Inside a 25 kV power fuse, a spring pulls a metal rod upward when the fuse blows, and the arc follows it. Two equal pieces, end to end, must form the channel that puts the arc out.

- Tube round them: bore 38.1 mm; length to fill, 190 mm.
- Rod: 9.5 mm round, on the tube's axis. Its tip starts 33 mm above the channel's lower end.
- Below the tip: the melting wires and a crimped terminal, all within 9.6 mm diameter.
- At the lower end: a brass floor with six 6 mm holes on a 17 mm circle. They let the gas out, and must stay open.
- At the upper end: a ring of spring contacts reaches 17 mm into the channel, 19.3 mm across, and must move freely.
- The walls must give off gas in the arc's heat and leave no conducting path.
- 18,000 a year.

Melamine gives off gas when an arc heats it, and doesn't readily leave carbon tracks. The gas works best when the arc is confined, so the channel should fit the rod closely: an 11 mm bore round the 9.5 mm rod leaves 0.7 mm all round.

The upper end needs more room for the contacts. A hollow 23 mm wide and 26 mm deep clears their 19.3 mm by nearly 2 mm a side, and their 17 mm length by 9. Turned the other way up, the same hollow surrounds most of the melting wires' free length at the lower end, and gives the arc a space to strike in. It also leaves the gas holes open, as their outer edges lie on a circle of 17 + 6 = 23 mm; the 11 mm bore alone would cover them. So one shape serves both places.

Each piece is 95 mm long. Together they leave 138 mm of narrow bore between the hollows. The outside is 37.2 mm, so the pieces slide into the tube.

All surfaces are round about one axis, so it is turned from rod and drilled through.

The model, in OpenSCAD:

```openscad
// Fuse liner. One of two cakes of melamine, whose gas quenches the arc; it strikes in the hollow of the lower one, and the upper one's takes the rod contact.

$fn = 96;

CAP_L = 33;
SPIGOT = 20;
LINER_Z = [CAP_L / 2 + SPIGOT, CAP_L / 2 + SPIGOT + 190];
LINER_L = (LINER_Z[1] - LINER_Z[0]) / 2;
LINER_D = 37.2;
LINER_BORE = 11;
LINER_HOLLOW = 23;
LINER_HOLLOW_L = 26;

outer = LINER_D / 2;
bore = LINER_BORE / 2;
hollow = LINER_HOLLOW / 2;

rotate_extrude()
    polygon([
        [hollow, 0],
        [outer, 0],
        [outer, LINER_L],
        [bore, LINER_L],
        [bore, LINER_HOLLOW_L],
        [hollow, LINER_HOLLOW_L]
    ]);
```
